Two rail carts latch together in orbit. This is the active half, carried on the end of a shock absorber's rod. Distances run forward from its back face, heights from the rod's axis.

- Rod: 20 mm, entering 24 mm; 8 mm cross pin at 12 mm.
- Mating tongue: steel, 10 mm thick, 40 mm wide, centred on the axis. It reaches back to 40 mm.
- The tongue's eye, for a 12 mm bolt, lies at 62 mm. Its shoulders stand at 84 mm and take the push.
- Latch: a separate plunger unit with an M18 × 1.5 nose 18 mm long, entering from above. Its bolt stands out 12.5 mm further and lifts 14 mm.
- Push 3.5 kN, pull 2.4 kN.
- It should find a tongue that arrives 4 mm high or low.
- Gloves touch it. Two a year.

The tongue has to be caught, held and pushed, so I make a fork, milled from 7075-T6 plate. Aluminium against the steel tongue also avoids two like metals rubbing in vacuum.

The slot is 12 mm high for the 10 mm tongue and ends at 35 mm, 5 mm behind its tip. The push therefore goes through the fork's tips into the shoulders, and the tongue never bottoms. The mouth flares at 30 degrees to 22 mm, which leads in a tongue that is high or low.

The plunger's seat is 29.5 mm above the axis. Its bolt reaches 30.5 mm, so it ends 1 mm below the axis, 6 mm into the tongue. Lifted by 14 mm, it clears the slot. Only this end needs that height, so the top steps down to 18 mm over the rod. Side edges are rounded 2 mm and exposed corners 3 mm or more for gloves.

CAD program (OpenSCAD, mm):

```openscad
// Coupler. The active half: a flared fork, whose plunger rides up the eye's ramp and drops into it. Its tips take the push.

$fn = 96;

DOWEL_D = 8;
LOCK_THREAD = 18;
COUPLER_HALF = 20;
COUPLER_H = 18;
COUPLER_SEAT = 24;
COUPLER_PIN_X = 62;
COUPLER_NOSE = 22;
COUPLER_SLOT = 12;
COUPLER_FORK = 35;
COUPLER_FLARE = 5;
COUPLER_TOP = 29.5;
COUPLER_RAMP = 30;
ROD_D = 20;
TIGHT = DOWEL_D - 0.02;  // undersize reamer for dowels
LEAD = 0.5;  // lead-in chamfer
GLOVE_EDGE = 2;  // radii on what a pressure suit brushes
GLOVE_CORNER = 3;
POINT = 0.3;  // a drill's point, in diameters
ARC_STEP = 5;  // degrees per facet of a rounded corner
EDGE_STEP = 11.25;  // degrees per facet of a rounded edge
eps = 0.01;

function xy(p) = [p[0], p[1]];
function way(a) = [cos(a), sin(a)];

// The arc that rounds corner b between a and c, on an outline moved inwards by inset.
function corner(a, b, c, inset) =
    let (
        before = xy(b) - xy(a),
        after = xy(c) - xy(b),
        turn = atan2(cross(before, after), before * after),
        start = atan2(before[1], before[0]) - 90,
        r = sign(turn) * b[2],
        centre = xy(b) - r / cos(turn / 2) * way(start + turn / 2),
        n = ceil(abs(turn) / ARC_STEP)
    )
    [for (i = [0:n]) centre + (r - inset) * way(start + turn * i / n)];

// A closed outline through counterclockwise corners (x, y, r): r rounds that corner.
function outline(points, inset = 0) =
    let (n = len(points))
    [for (k = [0:n - 1])
        each corner(points[(k + n - 1) % n], points[k], points[(k + 1) % n], inset)];

// An XZ outline, extruded half each way along Y, with its edges rounded by r.
module rounded_plate(points, half, r) {
    layers = concat(
        [for (a = [0:EDGE_STEP:90]) [-half + r - r * cos(a), r * (1 - sin(a))]],
        [for (a = [90:-EDGE_STEP:0]) [half - r + r * cos(a), r * (1 - sin(a))]]
    );
    rings = [for (l = layers) [for (p = outline(points, l[1])) [p[0], l[0], p[1]]]];
    n = len(rings[0]);
    m = len(rings);
    polyhedron(
        points = [for (ring = rings) each ring],
        faces = concat(
            [[for (i = [n - 1:-1:0]) i]],
            [for (j = [0:m - 2], i = [0:n - 1])
                let (a = j * n + i, b = j * n + (i + 1) % n)
                each [[a, b, b + n], [a, b + n, a + n]]],
            [[for (i = [0:n - 1]) (m - 1) * n + i]]
        ),
        convexity = 6
    );
}

// Blind reamed hole, up along z: the drill goes on 2 beyond.
module pin_hole(d, depth) {
    core = d - 0.2;
    rotate_extrude()
        polygon([
            [0, -eps], [d / 2 + LEAD, -eps], [d / 2 + LEAD, 0], [d / 2, LEAD],
            [d / 2, depth], [core / 2, depth], [core / 2, depth + 2],
            [0, depth + 2 + POINT * core]
        ]);
}

module rod_seat() {
    rotate([0, 90, 0])
        pin_hole(ROD_D, COUPLER_SEAT + 0.5);
    translate([COUPLER_SEAT / 2, 0, 0])
        rotate([90, 0, 0])
            cylinder(d = TIGHT, h = 2 * COUPLER_HALF + 2 * eps, center = true);
}

COUPLER_L = COUPLER_PIN_X + COUPLER_NOSE;

half = COUPLER_SLOT / 2;
throat = COUPLER_L - COUPLER_FLARE / tan(COUPLER_RAMP);

side = [
    [0, -COUPLER_H, GLOVE_CORNER],
    [COUPLER_L, -COUPLER_H, GLOVE_CORNER],
    [COUPLER_L, -half - COUPLER_FLARE, GLOVE_CORNER],
    [throat, -half, GLOVE_CORNER],
    [COUPLER_FORK, -half, half - 0.5],
    [COUPLER_FORK, half, half - 0.5],
    [throat, half, GLOVE_CORNER],
    [COUPLER_L, half + COUPLER_FLARE, GLOVE_CORNER],
    [COUPLER_L, COUPLER_TOP, 4],
    [COUPLER_FORK, COUPLER_TOP, 10],
    [COUPLER_SEAT - 6, COUPLER_H, 10],
    [0, COUPLER_H, GLOVE_CORNER]
];

difference() {
    rounded_plate(side, COUPLER_HALF, GLOVE_EDGE);
    translate([COUPLER_PIN_X, 0, 0])
        cylinder(d = LOCK_THREAD, h = COUPLER_TOP + eps);
    rod_seat();
}
```
